- Fixed seat for the compression spring of a folding arm's lock.
- It bridges two bracket cheeks 18 mm apart. Datum: midway between them, on the spring's axis.
- Each cheek has a groove 1 mm deep and 5.1 mm high, open to the rear, with a 3.2 mm hole through the remaining 4 mm of cheek on the groove's centre line.
- The spring is 4.6 mm outside and pushes with up to 14 N, square to the bridge.
- A 3 mm guide pin inside the spring passes through this part and slides up to 5.5 mm.
- Goes in last, from the rear, against the spring; must not turn afterwards.
- Outdoors, with grease and grit.
- Needed: 2,000 a year.

A square bar fits the grooves as it comes, and the grooves stop it from turning. So it is 5 mm drawn brass, sawn and faced to 19.9 mm, which leaves 0.1 mm between the groove floors. Its corners are rounded by 0.5 mm.

An M3 thread, 7 mm deep, enters each end. A 10 mm screw through 4 mm of cheek reaches 6 mm in and stops well short of the guide pin. One 2.5 mm tapping hole runs right through, so there is no blind hole to clear of chips.

The guide pin slides in a 3.2 mm cross hole. That leaves 0.9 mm of brass above and below it. With 14 N in the middle of an 18 mm span, the bending moment is 63 N mm and the stress there about 63 / 7.5 = 8 MPa. Brass does not rust against the sliding pin.

The part in build123d (millimetres):

```python
"""Spring anchor."""

from build123d import *

M3 = 3
M3_DRILL = 2.5
CHEEK_GAP = 18
SLIDE_PLAY = 0.1  # of the anchor, endways between the groove floors
ANCHOR_W, ANCHOR_ROUND, ANCHOR_THREAD = 5, 0.5, 7  # square bar
GROOVE = 1
ANCHOR_L = CHEEK_GAP + 2 * GROOVE - SLIDE_PLAY
GUIDE_HOLE = 3.2

with BuildPart() as anchor:
    with BuildSketch():
        RectangleRounded(ANCHOR_W, ANCHOR_W, ANCHOR_ROUND)
    extrude(amount=ANCHOR_L / 2, both=True)
    Hole(M3_DRILL / 2)
    with Locations(Pos(0, 0, ANCHOR_L / 2), Location((0, 0, -ANCHOR_L / 2), (180, 0, 0))):
        CounterSinkHole(M3 / 2, M3 / 2 + 0.1, ANCHOR_THREAD, counter_sink_angle=90)
    with Locations(Plane.YZ):
        Hole(GUIDE_HOLE / 2)

result = anchor.part
```
